A stepper motor has to be held in line with the lead screw that it turns, at a fixed distance from the screw's bearing. Datum is the flat cover of that bearing. The screw's 8 mm end reaches 17.5 mm out from it; four M4 threads lie behind the cover on a 47.14 mm square. The motor has a 57 mm square flange with holes on the same square, a 38.05 mm pilot and an 8 mm shaft that stands out 21 mm. The bearing's lock nut, 16 mm across flats, stands 5 mm out of the cover. Between the shafts goes a flexible coupling 25 mm in diameter and 25 mm long, which starts 6 mm out from the cover and whose set screws sit 5 and 20 mm from its screw end; the second can only be tightened once the motor is on. Everything must pass a window 65 mm square. Torque is 1 N m. The pad moves outdoors; 600 a year.

The two shaft ends take 17.5 + 21 = 38.5 mm. A length of 40 mm leaves 1.5 mm between them, so they cannot touch.

The body is 57 mm square like the motor and passes the window with 4 mm a side. I mill it from 6061 square bar. One bore of 38.1 mm runs right through; it centres the motor's pilot with 0.05 mm of play and clears the lock nut and the 25 mm coupling. A 0.5 mm chamfer at the motor's end helps the pilot in. Beside the bore the wall is at least 9.4 mm.

Four 4.5 mm holes run the whole length, so the same long screws clamp motor, stool and bearing cover. The stool needs no threads. But they can't centre it: M4 in 4.5 mm holes would let it sit 0.25 mm off the lead screw's line, and the pilot's play adds 0.025 mm.

So two 4 mm pins centre the stool. I ask the designer of the bearing's plate to press them 8 mm deep into it, 16 mm long, level with the lead screw's axis and 47.14 mm apart, each within 0.02 mm of its place about the bearing's seat. The 2 mm cover needs 4.5 mm holes to let them through. They stand 6 mm out of it, in two holes in the stool 4.1 mm wide and 7 mm deep, which I make in one set-up with the bore, also within 0.02 mm. Toward the bore these leave 2.5 mm of wall. The stool can now sit 0.05 mm off by the pins' play and 0.04 mm by the places of pins and holes; with the pilot's 0.025 mm that is 0.115 mm. The coupling must be one that allows at least 0.15 mm of offset between the shafts.

A 12 mm hole in one side, 26 mm from the bearing end, lets a hex key reach the second set screw. The first is tightened before the stool goes on. The piece is anodised.

CAD program (CadQuery, mm):

```python
"""Motor stool."""

import cadquery as cq

LEAD_IN = 0.5
STOOL, STOOL_L, STOOL_BORE, STOOL_KEY_Z, STOOL_KEY_D, NEMA = 57, 40, 38.1, 26, 12, 47.14  # NEMA 23 face
STOOL_HOLES = [(x * NEMA / 2, y * NEMA / 2) for x in (-1, 1) for y in (-1, 1)]
STOOL_PIN_D, STOOL_PIN_DEPTH = 4.1, 7  # for two 4 mm pins that stand 6 out of the bearing's cover
CLEAR = {3: 3.4, 4: 4.5, 5: 5.5, 6: 6.6, 8: 9}

stool = (
    cq.Workplane("XY")
    .box(STOOL, STOOL, STOOL_L, centered=(True, True, False))
    .edges("|Z")
    .fillet(3)
    .faces(">Z")
    .workplane()
    .hole(STOOL_BORE)
    .faces(">Z")
    .edges(cq.selectors.RadiusNthSelector(-1))
    .chamfer(LEAD_IN)
    .faces(">Z")
    .workplane()
    .pushPoints(STOOL_HOLES)
    .hole(CLEAR[4])
    .faces("<Z")
    .workplane()
    .pushPoints([(s * NEMA / 2, 0) for s in (-1, 1)])
    .hole(STOOL_PIN_D, STOOL_PIN_DEPTH)  # the pins centre the stool
)
key_hole = cq.Workplane("XZ", origin=(0, 0, STOOL_KEY_Z)).circle(STOOL_KEY_D / 2).extrude(STOOL / 2)
stool = stool.cut(key_hole)  # for the coupling's key

result = stool
```
